A stair-climbing truck runs on two toothed belts. Each needs a beam inside its loop; one design serves both sides. Datum: drive shaft axis (y = 0) and belt centreline (x = 0).

- Belt: 35 mm wide, tooth tips at x = ±29.35. Support strips, 3 mm thick and 38.4 mm wide at the base, carry both runs. Two M4 screws on each strip's centreline, at y = 44 and 80, keep it from sliding lengthwise.
- Drive pulley: 31.7 mm radius.
- Idler: 29.3 mm radius, 31.4 mm at the middle rib that runs in the belt's groove, 38.4 mm wide with shims, 10 mm axle at y = 787, adjustable by ±4.
- Inside, a block 45.8 × 38.2 mm slides. Its 11.7 mm pin leaves the inner side and travels from y = 259 to 479.
- A catch pin, 11 mm across, enters the inner side at y = 221.
- Side plates: M8 at (±15, 110), M6 at (±15, 44), 8 mm dowels at (±15, 62).
- Cross tubes join at y = 175 and 645; an 8 mm sleeve crosses at y = 741.
- Worst load: 1,200 N at the idler, beam held at y = 479.
- Wet, gritty; 2,000 a year.

Strips outside and a sliding block inside both want a constant section, so the rail is an extrusion in 6061-T6, which also welds to the cross tubes.

The section is 60 × 45 mm with 3 mm cheeks. Its 39 mm inner width takes the idler and the block. Dovetailed beds at x = ±26.3 hold the strips, whose faces then lie at ±29.3, just under the tooth tips.

At the held point the load gives 1,200 N × 0.308 m = 370 N m. With a section modulus of about 8,750 mm³ that is 42 MPa.

The rail starts at y = 35, clear of the pulley. At its head the webs are milled away from y = 761, which leaves a fork for the idler. Axle slots 10.2 × 18.2 mm give the ±4 mm. The inner cheek has a 12 mm slot for the travelling pin and a 15 mm hole for the catch. Dowel holes are reamed after welding, so distortion does not misalign them.

The part in build123d (millimetres):

```python
"""Rail."""

import math
from collections import namedtuple
from build123d import *

POST_D = 50
POST_X = POST_D / 2
SHAFT_X, SHAFT_Z, LEAN = 119, 63, 1.2
BELT_PITCH = 12.7
BELT_TEETH = 140
PULLEY_TEETH = 16
CENTRES = (BELT_TEETH - PULLEY_TEETH) * BELT_PITCH / 2
RAIL_D = 60
RAIL_W = 45
RAIL_WALL = 3
RAIL_WEB = 3
RAIL_LIP = 1.5
RAIL_Y0 = 35
RAIL_ROOM = RAIL_W - 2 * RAIL_WALL
STRIP_SEAT = 26.3
STRIP_SCREW_Y = (44, 80)
WEB_END = CENTRES - 26
CROSS_Y = (175, 645)
RAIL_BOLT_X, RAIL_BOLT_Y, RAIL_SCREW_Y = 15, 110, 44
RAIL_DOWELS = [(s * RAIL_BOLT_X, 62) for s in (-1, 1)]
RAIL_DOWEL_D = 8
TENSION_BOLT = -46
TENSION_TRAVEL = 4
TENSION_SLEEVE = 8
STRUT_X = POST_X
STRUT_Z = 521
STRUT_L = 218
SLIDE = 220
SLOT_W = 12
CATCH_Y = 196
CATCH_PIN_UP = 25
JOURNAL_D = 10
X, Y, Z = Vector(1, 0, 0), Vector(0, 1, 0), Vector(0, 0, 1)
SIDE = Rot(90, 0, 0)
TRACK = Pos(SHAFT_X, 0, SHAFT_Z) * Rot(0, -LEAN, 0) * SIDE
STRUT_TOP = (TRACK.inverse() * Pos(STRUT_X, 0, STRUT_Z)).position
SLIDER_Y = STRUT_TOP.Y - math.sqrt(STRUT_L**2 - STRUT_TOP.X**2)
LOW = (Align.CENTER, Align.CENTER, Align.MIN)
Bore = namedtuple("Bore", "at way d depth tap sink ream", defaults=(0, 0, False))
TAP_DRILL = {3: 2.5, 4: 3.3, 5: 4.2, 6: 5, 8: 6.8, 10: 8.5}


def aim(at, way, x=None):
    """The place at a point whose Z runs along way."""
    return Plane(at, x_dir=x, z_dir=way).location


def cut_holes(holes):
    for h in holes:
        with Locations(aim(h.at, h.way)):
            Cylinder((TAP_DRILL[h.d] if h.tap else h.d) / 2, h.depth, align=LOW, mode=Mode.SUBTRACT)
            if h.tap:
                Cylinder(h.d / 2, h.tap, align=LOW, mode=Mode.SUBTRACT)
            if h.sink:
                Cone(h.sink / 2, h.d / 2, (h.sink - h.d) / 2, align=LOW, mode=Mode.SUBTRACT)


def outline(corners, plane=Plane.XY):
    """A face through corners (x, y) or (x, y, radius)."""
    points, runs = [Vector(*c[:2]) for c in corners], []
    for k, corner in enumerate(corners):
        p, r = points[k], corner[2] if len(corner) > 2 else 0
        a, b = (points[k - 1] - p).normalized(), (points[(k + 1) % len(points)] - p).normalized()
        half = math.radians(a.get_angle(b)) / 2
        runs.append((p + a * r / math.tan(half), p + (a + b).normalized() * (r / math.sin(half) - r), p + b * r / math.tan(half)) if r else (p,))
    edges = []
    for run, after in zip(runs, runs[1:] + runs[:1]):
        if len(run) == 3:
            edges.append(Edge.make_three_point_arc(*run))
        if (after[0] - run[-1]).length > 1e-6:
            edges.append(Edge.make_line(run[-1], after[0]))
    face = Face(Wire(edges))
    return plane.location * (face if face.normal_at().Z > 0 else -face)


def mirrored(half):
    """An outline that is symmetric about Y, from its right half."""
    return half + [(-c[0], *c[1:]) for c in half[::-1] if c[0]]


def rail_section():
    """The extrusion, across X and Z: a box with a dovetailed bed for a slide strip at front and rear."""
    d, w, room = RAIL_D / 2, RAIL_W / 2, RAIL_ROOM / 2
    half = [(d, -w, 1), (d, RAIL_LIP - room), (d - 1, RAIL_LIP - room), (STRIP_SEAT, -room), (STRIP_SEAT, room), (d - 1, room - RAIL_LIP), (d, room - RAIL_LIP), (d, w, 1)]
    return mirrored(half), mirrored([(STRIP_SEAT - RAIL_WEB, -room), (STRIP_SEAT - RAIL_WEB, room)])


CATCH_PIN_Y = CATCH_Y + CATCH_PIN_UP
RAIL_FIXINGS = [(s * RAIL_BOLT_X, y, d) for s in (-1, 1) for y, d in ((RAIL_BOLT_Y, 8.5), (RAIL_SCREW_Y, 6.6))]
RAIL_HOLES = [Bore((x, y, -RAIL_W / 2), Z, d, RAIL_W) for x, y, d in RAIL_FIXINGS + [(0, CENTRES + TENSION_BOLT, TENSION_SLEEVE + 0.1)]]
RAIL_HOLES += [Bore((0, y, -RAIL_W / 2), Z, 5, RAIL_WALL) for y in CROSS_Y]  # vents for welding
CATCH_HOLE = Bore((0, CATCH_PIN_Y + 2, -RAIL_W / 2), Z, 15, RAIL_WALL)
RAIL_BED_HOLES = [Bore((s * STRIP_SEAT, y, 0), X * -s, 4, RAIL_WEB, RAIL_WEB) for s in (-1, 1) for y in STRIP_SCREW_Y]
RAIL_DOWEL_HOLES = [Bore((*p, RAIL_W / 2), -Z, RAIL_DOWEL_D - 0.02, RAIL_W, ream=True) for p in RAIL_DOWELS]  # reamed in line through the welded frame, for a press fit
AXLE_SLOT = (JOURNAL_D + 0.2, JOURNAL_D + 0.2 + 2 * TENSION_TRAVEL)
FORK_R = 6.5

skin, room = rail_section()
top = CENTRES + RAIL_D / 2
with BuildPart() as rail:
    extrude(outline(skin, Plane.XZ.offset(-RAIL_Y0)), top - RAIL_Y0, dir=Y)
    extrude(outline(room, Plane.XZ), top, dir=Y, mode=Mode.SUBTRACT)
    extrude(outline(mirrored([(RAIL_D / 2 + 0.1, 0), (RAIL_D / 2 + 0.1, top, RAIL_D / 2)])), RAIL_W, both=True, mode=Mode.INTERSECT)
    extrude(outline([(WEB_END, -RAIL_ROOM / 2, FORK_R), (top + 9, -RAIL_ROOM / 2), (top + 9, RAIL_ROOM / 2), (WEB_END, RAIL_ROOM / 2, FORK_R)], Plane.YZ), RAIL_D, both=True, mode=Mode.SUBTRACT)
    with BuildSketch(Plane((0, CENTRES, 0))):
        SlotOverall(AXLE_SLOT[1], AXLE_SLOT[0], rotation=90)
    extrude(amount=RAIL_W, both=True, mode=Mode.SUBTRACT)
    with BuildSketch(Plane((0, SLIDER_Y + SLIDE / 2, -RAIL_W / 2))):
        SlotCenterToCenter(SLIDE, SLOT_W, rotation=90)
    extrude(amount=RAIL_WALL, mode=Mode.SUBTRACT)
    cut_holes(RAIL_HOLES + RAIL_BED_HOLES + RAIL_DOWEL_HOLES + [CATCH_HOLE])

result = rail.part
```
